- First gear on a servo motor that drives a robot's wrist.
- Datum: the shoulder on the motor's shaft. The shaft is 24.02 mm in diameter and ends 40 mm from it.
- Its key is 8 mm wide, stands 3 mm proud and lies between 12 and 37 mm.
- Driven wheel: 63 spur teeth, module 2, between 44 and 62 mm from the shoulder, on an axis 105 mm away.
- The motor goes in with this part already on it, through a 95 mm bore.
- Peak torque 29 N m, up to 3,190 rpm, reversing, in grease.
- The motor's bearings must not take pressing force. Heating to 180 °C is allowed.
- One per robot, 40 robots a year.

The wheel lies beyond the end of the motor's shaft, so the pinion has to carry its teeth out to it. A separate extension shaft would need a coupling and another bearing. A long hub does the job in one piece.

The centre distance calls for 42 teeth, 88 mm over the tips, which passes the 95 mm bore with 3.5 mm to spare. The hub is 42 mm across and 43 mm long. The teeth follow from 43 to 63 mm and overlap the wheel by 1 mm at each end.

The overhang is acceptable because the load is small: 29 N m is about 700 N at the teeth. With the radial part it bends the motor's shaft at its shoulder by roughly 745 × 53 / 1,357 = 29 MPa.

It is turned from 16MnCr5, hobbed and case-hardened. The bore is ground to 23.99 mm so that the pinion shrinks onto the shaft. The keyway runs right through.

CAD program (FreeCAD, mm):

```python
"""J5 pinion."""

import math
import FreeCAD as App
import Part
from FreeCAD import Vector

Z = Vector(0, 0, 1)
LEAD = 0.5  # lead-in chamfer of seats and shaft ends
SHRINK = 0.01  # the gear's bore is so much under size; at 180 C it slides on
BACKLASH = 0.1  # taken off the gear's teeth
KEY_WIDTH, KEY_DEPTH = 8, 3.3  # DIN 6885 for a 24 shaft: width, depth in hub

# A spur gear along z: teeth from z0 to z1, on a turned blank whose outside is given as (diameter, z)
MODULE = 2
TEETH = 42
Z0, Z1 = 43, 63
BORE = 24
OUTSIDE = [(42, 0), (42, 43), (88, 43), (88, 63)]


def polar(r, angle):
    return r * math.cos(math.radians(angle)), r * math.sin(math.radians(angle))


def broken(steps, way=-1, edge=LEAD):
    """Steps (diameter, z) of a shaft, or with way = 1 of a bore, with a chamfer at both ends."""
    (d0, z0), (d1, z1) = steps[0], steps[-1]
    return [(d0 + 2 * way * edge, z0), (d0, z0 + edge), *steps[1:-1], (d1, z1 - edge), (d1 + 2 * way * edge, z1)]


def lathe_part(outside, inside):
    """A profile of (diameter, z), revolved about z."""
    points = [Vector(d / 2, 0, z) for d, z in outside + inside[::-1]]
    half = Part.Face(Part.makePolygon(points + points[:1]))
    return half.revolve(Vector(0, 0, 0), Z, 360)


def half_tooth(module, teeth, r):
    """Half the angle of a 20 degree involute tooth at radius r, in degrees."""
    pitch_r = module * teeth / 2
    base_r = pitch_r * math.cos(math.radians(20))
    at_pitch, at_r = (math.acos(min(1, base_r / radius)) for radius in (pitch_r, r))
    return math.degrees(math.pi / 2 / teeth - BACKLASH / 2 / pitch_r + math.tan(at_pitch) - at_pitch - math.tan(at_r) + at_r)


def tooth_gap():
    pitch_r = MODULE * TEETH / 2
    radii = [pitch_r + MODULE * h for h in (-1.25, -0.9, -0.5, 0, 0.5, 1.1)]
    near, far = (
        [Vector(*polar(r, 180 / TEETH + s * (180 / TEETH - half_tooth(MODULE, TEETH, r))), Z0) for r in radii]
        for s in (-1, 1)
    )
    flanks = []
    for points in (near, far[::-1]):
        curve = Part.BSplineCurve()
        curve.interpolate(points)
        flanks.append(curve.toShape())
    tip = Part.LineSegment(near[-1], far[-1]).toShape()
    root = Part.LineSegment(far[0], near[0]).toShape()
    return Part.Face(Part.Wire([flanks[0], tip, flanks[1], root])).extrude(Z * (Z1 - Z0))


length = OUTSIDE[-1][1]
bore = BORE - SHRINK

blank = lathe_part(broken(OUTSIDE), broken([(bore, 0), (bore, length)], 1))
blank.rotate(Vector(0, 0, 0), Z, 180 / TEETH)  # seams lie in a tooth gap and in the keyway

gap = tooth_gap()
gaps = [gap.rotated(Vector(0, 0, 0), Z, i * 360 / TEETH) for i in range(TEETH)]
keyway = Part.makeBox(BORE / 2 + KEY_DEPTH, KEY_WIDTH, length, Vector(0, -KEY_WIDTH / 2, 0))

result = blank.cut(gaps + [keyway])
Part.show(result)
```
